The lower room of a mixproof valve for dairies and breweries carries product at 10 bar, is sterilised at 120 °C and must drain through its two ports; 1,800 are needed a year. Heights count from the horizontal line's axis: the ports meet 63.5 x 60.3 mm pipe 125 mm either side of the upright valve axis, and a seat ring above offers a 45° bevel that starts at 106 mm diameter and height 30. Below, a 62 mm shaft slides 42 mm through a rubber seal (70 mm outside, 6 high, with a 74 x 2.5 mm foot at its back) whose face lies at -30, backed by a guide ring 65.1 mm outside and 6 wide, and a drain sleeve of 74.6 mm bore goes over a 69 x 3 O-ring at -50.8 and turns 36°, so that three 30° claws of 80 mm bore take hold at -44.3.

This part is a pressure room, two pipe ends and a precise shaft passage in one. I cast it in 316L, which stands the cleaning agents and welds to the pipe, and machine it all over inside.

The ball is 65 mm in radius outside and 62 inside. At 10 bar its 3 mm wall sees 1 × 62 / (2 × 3) = 10 N/mm², and the 1.6 mm stubs 1 × 60.3 / (2 × 1.6) = 19. The floor lies 30 mm under the axis and the ports reach 30.15, so nothing stands in the room.

The rim has the seat ring's bevel, which centres the two for a laser weld. Welding pulls the housing out of line, so the seats for seal and guide ring are bored afterwards.

The foot ends in a 74.2 mm spigot with the O-ring's groove. Above it, an 84 mm flange with three 40° notches lets the claws pass, then holds them 2 mm deep.

CAD program (build123d, mm):

```python
"""Lower globe. Its origin lies on the line's axis; names that end in _Z are heights over the drain sleeve's mouth, 131 lower."""

from math import cos, radians, sin
from build123d import *

PITCH = 250
TUBE_D, TUBE_BORE = 63.5, 60.3  # ISO 2037
LOWER_LINE_Z = 131
SLIP = 0.1
LOOSE = 0.4
EDGE = 0.5
BROKEN = -EDGE  # the chamfered corner of a half section
RING_SEAT = 0.3  # a sealing ring sits this tight on its groove's floor, on the diameter
GLOBE_R, GLOBE_WALL, ROOM_FILLET = 65, 3, 4
GLOBE_HALF, ROOM_HALF = 32.7, 30  # from a line's axis to the globe's rim, and to the floor of its room, which drains into the ports
MOUTH_D, STUB_END, STUB_BORED, STUB_BLEND = 106, PITCH / 2, 76, 6  # the port stubs of two valves meet half way
GLOBE_NECK_D, GLOBE_FOOT_Z = 107, 90
FLOOR_Z = LOWER_LINE_Z - ROOM_HALF
SEAT_D = 63
SPIGOT_D, SPIGOT_Z, SLEEVE_RING, SLEEVE_RING_Z = 74.2, 77, (69, 3), 80.2
CATCH_D, CATCH_Z, CATCH_TOP_Z, CATCH_NECK_D = 84, 84, 86.5, 79  # the notched flange of the sleeve's bayonet
NOTCH_ANGLES, NOTCH_ARC, NOTCH_W = (45, 165, 285), 40, 6
NOTCH_CIRCLE = CATCH_NECK_D + LOOSE + NOTCH_W
SHAFT_SEAL_D = 70
SHAFT_SEAL_H = 6
SEAL_FOOT_H = 2.5
FOOT_GROOVE_D = 75
LOWER_SEAL_Z = FLOOR_Z - SHAFT_SEAL_H
GUIDE_T = 1.5
GUIDE_W = 6
LOWER_GUIDE_Z = LOWER_SEAL_Z - GUIDE_W - SLIP
BALANCER_D = 62
GUIDE_GROOVE_D = BALANCER_D + SLIP + 2 * GUIDE_T
RING_GROOVE_W = 4


def outline(points, datum=0, plane=Plane.XZ):
    """A half section through (radius, height), with the height datum at its origin. A third size rounds that corner or, if negative, chamfers it."""
    with BuildSketch(plane) as sketch:
        with BuildLine():
            Polyline([(p[0], p[1] - datum) for p in points], close=True)
        make_face()
        for r, z, size in (p for p in points if len(p) == 3):
            corner = sketch.vertices().sort_by_distance((r, z - datum, 0))[0]
            if size > 0:
                fillet(corner, size)
            else:
                chamfer(corner, -size)
    return sketch.sketch


def band(bore, outside, z, height):
    """The half section of a plain ring or groove."""
    return outline([(bore / 2, z), (outside / 2, z), (outside / 2, z + height), (bore / 2, z + height)])


def polar(r, angle, z=0):
    return Vector(r * cos(radians(angle)), r * sin(radians(angle)), z)


def facing(point, angle):
    """An upright plane through the point that looks outward at the angle; its y runs up."""
    return Plane(point, x_dir=polar(1, angle + 90), z_dir=polar(1, angle))


def ball_and_stubs(line_angle):
    """The outside of a globe, turned about its line: the ball, which blends into two port stubs."""
    line = Axis((0, 0, 0), polar(1, line_angle))
    with BuildPart() as part:
        with BuildSketch(Plane.XY.rotated((0, 0, line_angle))) as half:
            Circle(GLOBE_R)
            Rectangle(2 * STUB_END, TUBE_D)
            fillet(half.vertices().sort_by_distance((0, 0, 0))[:4], STUB_BLEND)
            split(bisect_by=Plane.XZ)
        revolve(axis=line)
    return part.part


def globe(line_angle, mouth):
    """A ball with two port stubs, open toward the seat ring: upward (mouth 1) or downward (-1). Its bevel butts on the ring's, flush with the room."""
    rim, floor, seat = mouth * GLOBE_HALF, mouth * ROOM_HALF, MOUTH_D / 2
    with BuildPart() as part:
        add(ball_and_stubs(line_angle))
        split(bisect_by=Plane((0, 0, rim), z_dir=(0, 0, -mouth)))
        with BuildSketch(Plane.XZ.rotated((0, 0, line_angle + 90))) as room:
            Circle(GLOBE_R - GLOBE_WALL)
            with Locations((GLOBE_R / 2, 0)):
                Rectangle(GLOBE_R, 2 * ROOM_HALF, mode=Mode.INTERSECT)
            fillet([room.vertices().sort_by_distance((seat, z, 0))[0] for z in (-floor, floor)], ROOM_FILLET)
        revolve(mode=Mode.SUBTRACT)
        revolve(outline([(0, 0), (seat, 0), (seat, floor), (seat + GLOBE_HALF - ROOM_HALF, rim), (0, rim)]), mode=Mode.SUBTRACT)
        with Locations([facing(polar(STUB_END, a), a) for a in (line_angle, line_angle + 180)]):
            Hole(TUBE_BORE / 2, STUB_BORED)
    return part.part


datum, bore, spigot, catch, neck = LOWER_LINE_Z, SEAT_D / 2, SPIGOT_D / 2, CATCH_D / 2, CATCH_NECK_D / 2
with BuildPart() as part:
    add(globe(0, 1))
    split(bisect_by=Plane.XY.offset(GLOBE_FOOT_Z + 3 - datum))
    revolve(outline([
        (0, SPIGOT_Z), (spigot, SPIGOT_Z, BROKEN), (spigot, CATCH_Z), (catch, CATCH_Z, BROKEN), (catch, CATCH_TOP_Z), (neck, CATCH_TOP_Z),
        (neck, GLOBE_FOOT_Z), (GLOBE_NECK_D / 2, GLOBE_FOOT_Z, 1), (GLOBE_NECK_D / 2, FLOOR_Z - 1), (0, FLOOR_Z - 1)], datum))
    revolve(band(SLEEVE_RING[0] + RING_SEAT, CATCH_D, SLEEVE_RING_Z - RING_GROOVE_W / 2 - datum, RING_GROOVE_W), mode=Mode.SUBTRACT)
    with BuildSketch(Plane.XY.offset(CATCH_Z - datum)):
        for a in NOTCH_ANGLES:
            SlotArc(Edge.make_circle(NOTCH_CIRCLE / 2, start_angle=a, end_angle=a + NOTCH_ARC), NOTCH_W)
    extrude(amount=CATCH_TOP_Z - CATCH_Z, mode=Mode.SUBTRACT)

    # The shaft passage, with the seats of guide ring and seal, and the groove for the seal's foot
    revolve(outline([(0, SPIGOT_Z), (bore + EDGE, SPIGOT_Z), (bore, SPIGOT_Z + EDGE), (bore, FLOOR_Z), (0, FLOOR_Z)], datum), mode=Mode.SUBTRACT)
    revolve(band(0, GUIDE_GROOVE_D, LOWER_GUIDE_Z - datum, FLOOR_Z - LOWER_GUIDE_Z), mode=Mode.SUBTRACT)
    revolve(band(0, SHAFT_SEAL_D, LOWER_SEAL_Z - datum, SHAFT_SEAL_H), mode=Mode.SUBTRACT)
    revolve(band(0, FOOT_GROOVE_D, LOWER_SEAL_Z - datum, SEAL_FOOT_H), mode=Mode.SUBTRACT)

result = part.part
```
